Design the upper of two wheels that roll a 3.2 mm step, with a 70 degree flank, into 1.2 mm mild steel moving at 30 m/min.

The lower wheel's axle is parallel, 24.9 mm away. Its lands are 22.4 and 16 mm across, and its slope's middle lies 0.42 mm from the common centre plane, toward its large land. That large land faces your small one.

From the centre plane, each side has a thrust washer's face at 9.6 mm and a needle bearing, 8 mm bore, from 9.9 to 17.9 mm. A snap ring of 0.8 mm wire sits just outside each bearing, to keep it on when the wheel is out. A fixed key passes at 19.9 mm. The pocket allows a radius of 16.5 mm.

Loads are 4 kN across the axle and 1 kN along it, toward the large land. We build 300 a year.

The axle distance less one sheet leaves 23.7 mm for the two facing radii, so the lands are 31.4 and 25 mm across. The slope is set 0.42 mm toward the large land, which keeps the gap at 1.2 mm along the flank too. The bends have a 1 mm inside radius, and 2.2 mm where the sheet's outside lies.

I use D2 at 60 HRC for wear, turned from bar, hardened, then ground on profile and journals in one holding so that they run true together. That is done between centres, which can't hold flat ends, so each end of the axle has a 60 degree centre hole, 1.6 mm with a 3.35 mm mouth and 3.6 mm deep, drilled before hardening.

Wheel and journals are one piece. The worse bearing takes 2,000 + 1,000 × 14.1 / 27.8 = 2.5 kN. At the end of the 0.5 mm root radius, 3.9 mm from the bearing's middle, that bends the 8 mm journal to 195 MPa.

The body is 19 mm wide, for 0.2 mm of end play. The large land's outer edge has only a 0.5 mm radius, because its side face takes the thrust. The axle is 39.4 mm long and clears the key by 0.1 mm with the play taken up.

CAD program (build123d, mm):

```python
"""Upper wheel."""

import math
from build123d import *

SHEET = 1.2  # the pair is made for this mild steel sheet
STEP, SLOPE = 3.2, 70  # height and angle of the offset
BEND_R = 1  # inside radius of the offset's bends
WHEEL_W, WHEEL_EDGE = 19, 1
THRUST_EDGE = 0.5  # outside the large land, whose side face takes the slope's thrust
UPPER_D = 31.4
AXLE_D, AXLE_L, AXLE_EDGE = 8, 39.4, 0.3
CENTRE_D, CENTRE_MOUTH_D, CENTRE_DEPTH = 1.6, 3.35, 3.6  # centre holes, drilled before hardening, for grinding in one holding
RING_AT = 18.5
RING_WIRE = 0.8
RING_GROOVE_R = 0.5
ROOT_R = 0.5  # at the journals' roots, against cracks


def rims(part, d, *heights):
    """The circular edges of diameter d at these heights."""
    return [e for e in part.edges().filter_by(GeomType.CIRCLE)
            if abs(2 * e.radius - d) < 1e-3 and any(abs(e.center().Z - z) < 1e-3 for z in heights)]


def slope_ends():
    """Where the slope leaves the large and the small land; set off so that two wheels leave an even gap."""
    middle = -SHEET / 2 * math.tan(math.radians(SLOPE / 2))
    run = STEP / math.tan(math.radians(SLOPE))
    return middle - run / 2, middle + run / 2


d = UPPER_D

crest, root = slope_ends()
large, small, side = d / 2, d / 2 - STEP, WHEEL_W / 2
with BuildPart() as part:
    with BuildSketch(Plane.XZ) as section:
        Polygon((0, -side), (large, -side), (large, crest), (small, root), (small, side), (0, side), align=None)
        for corner, radius in [((large, -side), THRUST_EDGE), ((large, crest), BEND_R),
                               ((small, root), BEND_R + SHEET), ((small, side), WHEEL_EDGE)]:
            fillet(section.vertices().sort_by_distance(corner)[0], radius)
    revolve(axis=Axis.Z)
    Cylinder(AXLE_D / 2, AXLE_L)
    chamfer(rims(part, AXLE_D, -AXLE_L / 2, AXLE_L / 2), AXLE_EDGE)
    fillet(rims(part, AXLE_D, -side, side), ROOT_R)
    with Locations((0, 0, -RING_AT), (0, 0, RING_AT)):
        Torus((AXLE_D - RING_WIRE) / 2 + RING_GROOVE_R, RING_GROOVE_R, mode=Mode.SUBTRACT)
    with Locations(Plane.XY.offset(AXLE_L / 2), -Plane.XY.offset(-AXLE_L / 2)):
        CounterSinkHole(CENTRE_D / 2, CENTRE_MOUTH_D / 2, CENTRE_DEPTH, 60)

result = part.part
```
